- Push button on a hand controller: passes a thumb's press to a tactile switch.
- Heights from the top of the switch's plunger, 3 mm across, at rest:
  - underside of the shell at 3.9 mm;
  - outer face of the shell at 5.5 mm.
- Round hole in the shell: 7.4 mm.
- Stroke 0.25 mm; the switch brings it back.
- It goes in from inside before the board does, and must neither fall out nor jam when pressed at its edge.
- Two per controller, 120,000 a year.

With only 0.25 mm of stroke, heights matter more than strength. The key stands on the plunger by a stem 1.8 mm across and ends 6.8 mm up, so it is 1.3 mm proud of the shell and still easy to find when pressed.

The body is 7 mm across, 0.2 mm clear all round in the hole. A 9 mm flange under the shell keeps it in. Its top is 0.3 mm below the shell, so the shell never holds the key down on its switch.

I mould it in ABS, hollow from below, with a wall of about 1 mm and a 1.1 mm top. A solid button would sink on the face that is seen. The stem thickens slightly upward for draft. The top edge is bevelled by about half a millimetre for the thumb.

The model, in build123d:

```python
"""Small key."""

import math
from build123d import *

DRAFT = 1.0
REMOTE_TOP = 42
REMOTE_WALL = 1.6
SMALL_KEY = (19, 18.7, 7)
MODE_KEY = (0.8, 13, 6, 3)
KEY_Z = 36.5


def tan(angle):
    return math.tan(math.radians(angle))


def box(x0, x1, y0, y1, r=0.0):
    """Corners of a rectangle, rounded by r."""
    return [(x0, y0, r), (x1, y0, r), (x1, y1, r), (x0, y1, r)]


def pad(width, length, r=0.0, x=0.0, y=0.0):
    return box(x - width / 2, x + width / 2, y - length / 2, y + length / 2, r)


def outline(corners, z=0.0, inset=0.0):
    """A closed wire through corners (x, y, radius), moved inward by inset."""
    spots = [Vector(c[0], c[1], z) for c in corners]
    turn = math.copysign(1, sum(a.cross(b).Z for a, b in zip(spots, spots[1:] + spots[:1])))
    runs = []
    for k, (spot, corner) in enumerate(zip(spots, corners)):
        come, go = (spot - spots[k - 1]).normalized(), (spots[(k + 1) % len(spots)] - spot).normalized()
        left = Vector(0, 0, turn).cross(come + go) / (1 + come.dot(go))
        spot, bend = spot + left * inset, math.copysign(1, come.cross(go).Z * turn)
        radius = max(corner[2] - bend * inset, 0.1) if len(corner) > 2 and corner[2] else 0
        reach = radius * math.sqrt(max(left.length**2 - 1, 0))
        runs.append((spot - come * reach, spot + left.normalized() * bend * radius * (left.length - 1), spot + go * reach))
    edges = []
    for (a, m, b), (c, _, _) in zip(runs, runs[1:] + runs[:1]):
        edges += [Edge.make_three_point_arc(a, m, b)] if (b - a).length > 1e-6 else []
        edges += [Edge.make_line(b, c)] if (c - b).length > 1e-6 else []
    return Wire(edges)


def stepped(corners, levels, at=Plane.XY, ruled=True):
    """A solid through one outline at levels (z, inset)."""
    return at.location * Solid.make_loft([outline(corners, z, inset) for z, inset in levels], ruled)


def prism(corners, z0, z1, draft=0.0, at=Plane.XY, inset=0.0):
    """An outline drawn from z0 to z1; it narrows on the way by the draft angle."""
    if not draft:
        return at.location * Solid.extrude(Face(outline(corners, z0, inset)), (0, 0, z1 - z0))
    return stepped(corners, [(z0, inset), (z1, inset + abs(z1 - z0) * tan(draft))], at)


def turned(profile, x=0.0, y=0.0, at=Plane.XY, arc=360):
    """A profile of corners (r, z, radius) revolved about the upright through x, y."""
    return at.location * Pos(x, y) * Solid.revolve(Rot(90, 0, 0) * Face(outline(profile)), arc, Axis.Z)


def pin(d, z0, z1, x=0.0, y=0.0, draft=0.0, at=Plane.XY):
    """A round of diameter d at z0, which narrows toward z1 by the draft angle."""
    return turned([(0, z0), (d / 2, z0), (d / 2 - abs(z1 - z0) * tan(draft), z1), (0, z1)], x, y, at)


def cut(*shapes):
    add(shapes, mode=Mode.SUBTRACT, clean=False)


def join(*shapes):
    add(shapes, clean=False)


def key_heights():
    return REMOTE_TOP + 1.3 - KEY_Z, REMOTE_TOP - REMOTE_WALL - 0.3 - KEY_Z


d = SMALL_KEY[2]
length = 0.0

top, flange = key_heights()
shape = pad(length or d, d, d / 2 - 0.01)
with BuildPart() as part:
    join(stepped(shape, [(flange - 0.2, 0), (top - 0.5, 0.06), (top, 0.6)]), prism(pad((length or d) + 2 + 4 * MODE_KEY[3] * bool(length), d + 2, d / 2 + 0.9), flange - 1.2, flange))
    cut(prism(shape, flange - 2, top - 1.1, DRAFT, inset=1))
    join(pin(1.8, 0, top - 0.6, draft=-DRAFT))

result = part.part
```
